Sheets of board stand on this part while a carrier rolls them across a site.

- It must take two 19 mm sheets side by side and keep their edges from sliding off the front.
- It is welded to the lower ends of two upright round tubes, 25.4 mm in diameter and 254 mm apart on their axes. The sheets lean back toward the tubes, and no weld may touch them.
- Load: 1,466 N along the tubes. A sheet is often set down on one end first, so the whole load may land outside one tube.
- Length up to 500 mm; a sheet has to lift out easily over the front.
- Rain, mud and knocks.
- We need 4,000 a year.

A folded channel gives floor, back and lip in one piece, so I laser cut it and bend it on a press brake. It is 457 mm long. The clear depth is 41 mm, which leaves 3 mm beside two sheets. The lip stands 10 mm above the floor, and the back 50 mm.

One-ended loading decides the steel. Outside each tube 96.5 mm of fold remains. With the load in the middle of the depth, 1,466 x 20.5 = 30 N m on 100 mm³ gives 300 MPa. That is beyond S235, so I use S355, 2.5 mm thick, with inside radii of 4 mm because it needs at least 1.5 thicknesses.

Two slots, 10 mm wide, cut the back at the tubes. Each tube beds on its slot's edges, with its front 1.5 mm behind the ledge's face. The weld goes into that hollow, clear of the sheet. The back's outer corners are rounded to 32 mm and the lip's to 3. It is powder coated with the cradle.

CAD program (CadQuery, mm):

```python
"""Ledge."""

import cadquery as cq

HOOP_X = 127
LEDGE_L, LEDGE_T = 457, 2.5
LEDGE_R = 4  # inside both bends, as S355 needs
LEDGE_CLEAR = 41  # takes two 19 mm sheets
BACK_H, BACK_R, LIP_H, LIP_R, SLOT_W = 52.5, 32, 12.5, 3, 10

lip = -LEDGE_CLEAR - LEDGE_T
ledge = (
    cq.Workplane("YZ")
    .polyline(
        [
            (LEDGE_T, BACK_H),
            (LEDGE_T, 0),
            (lip, 0),
            (lip, LIP_H),
            (-LEDGE_CLEAR, LIP_H),
            (-LEDGE_CLEAR, LEDGE_T),
            (0, LEDGE_T),
            (0, BACK_H),
        ]
    )
    .close()
    .extrude(LEDGE_L / 2, both=True)
)

# bends, inside and outside
ledge = ledge.edges("|X").edges("<<Z[-2]").fillet(LEDGE_R)
ledge = ledge.edges("|X").edges("<Z").fillet(LEDGE_R + LEDGE_T)

# top corners of the lip and the back
ledge = ledge.edges("|Y").edges(">>Z[-2]").fillet(LIP_R)
ledge = ledge.edges("|Y").edges(">Z").fillet(BACK_R)

# weld slots, on whose edges the two upright tubes bed
slots = (
    cq.Workplane("XY")
    .pushPoints([(-HOOP_X, 0), (HOOP_X, 0)])
    .box(SLOT_W, 2 * LEDGE_R, BACK_H, centered=(True, True, False))
)

result = ledge.cut(slots)
```
